Five joints of a palletizing robot's levelling rods and balancer need a pin that stands out from one side of a casting and carries a rod's eye. The casting offers a 32 H7 bore, 33 mm deep from its face, with a 9 mm hole from behind for an M8 screw; the eye's self-aligning bearing, 30 mm bore and 25 wide, is centred 25 mm out from that face, a loose washer of 40.3 mm bore lies between face and eye, and a 7 mm wide M30 x 1.5 lock nut holds the bearing. The worst load is 11.8 kN across the pin at the bearing's middle, outdoors-grade damp is normal, and 2,000 are needed a year.

A cantilever pin is worst at the casting's face: 11.8 kN × 25 mm = 295 N m. On 32 mm diameter that is 92 MPa, which 42CrMo4 carries with room for shocks.

The root is 32 mm long and ground 0.05 mm over the nominal bore, so it is a press fit that can't rock. An M8 thread, 18 mm deep in its end, takes the screw that holds it in. A 40 mm collar stops the pin at the face, centres the loose washer and gives the bearing's inner ring a shoulder 12.5 mm out.

Beyond it the 30 mm seat runs into the thread, which starts where the bearing ends. A groove 3 mm wide and 1.2 mm deep gives the threading tool its run-out. The pin is turned, ground on its fits and zinc-plated elsewhere against rust.

The part in CadQuery (millimetres):

```python
"""Link pin."""

import math
import cadquery as cq

LEAD_IN = 0.8
EYE_BEARING = (30, 62, 25)
PIN_SEAT = 32
PIN_L = 32
EYE_STAND = 25
POINT = math.tan(math.radians(20))  # of a 140 degree drill
RELIEF_W, RELIEF_DEPTH = 3, 1.2  # behind a lock nut's thread
EYE_COLLAR = 40

seat_r = (PIN_SEAT + 0.05) / 2
collar_r = EYE_COLLAR / 2
journal_r = EYE_BEARING[0] / 2
shoulder = EYE_STAND - EYE_BEARING[2] / 2
root, tip = EYE_STAND + EYE_BEARING[2] / 2, 48

# (r, z) along the outside, with a lead-in at both ends and at every step
piece = (
    cq.Workplane("XZ")
    .polyline([
        (0, -PIN_L),
        (seat_r - LEAD_IN, -PIN_L),
        (seat_r, -PIN_L + LEAD_IN),
        (seat_r, 0),
        (collar_r - LEAD_IN, 0),
        (collar_r, LEAD_IN),
        (collar_r, shoulder - LEAD_IN),
        (collar_r - LEAD_IN, shoulder),
        (journal_r, shoulder),
        (journal_r, tip - LEAD_IN),
        (journal_r - LEAD_IN, tip),
        (0, tip),
    ])
    .close()
    .revolve(360, (0, 0), (0, 1))
)

# the groove behind the thread
relief = (
    cq.Workplane("XY", origin=(0, 0, root - RELIEF_W))
    .circle(2 * journal_r)
    .circle(journal_r - RELIEF_DEPTH)
    .extrude(RELIEF_W)
)
piece = piece.cut(relief)

# M8 thread in the end of the pin
d, depth, pitch = 8, 18, 1.25
drill_r = round(d - pitch, 2) / 2
thread_end = -PIN_L + depth
drill_end = thread_end + 3 * pitch
tapped = (
    cq.Workplane("XZ")
    .polyline([
        (0, -PIN_L - 1),
        (d / 2, -PIN_L - 1),
        (d / 2, thread_end),
        (drill_r, thread_end),
        (drill_r, drill_end),
        (0, drill_end + drill_r * POINT),
    ])
    .close()
    .revolve(360, (0, 0), (0, 1))
)

result = piece.cut(tapped)
```
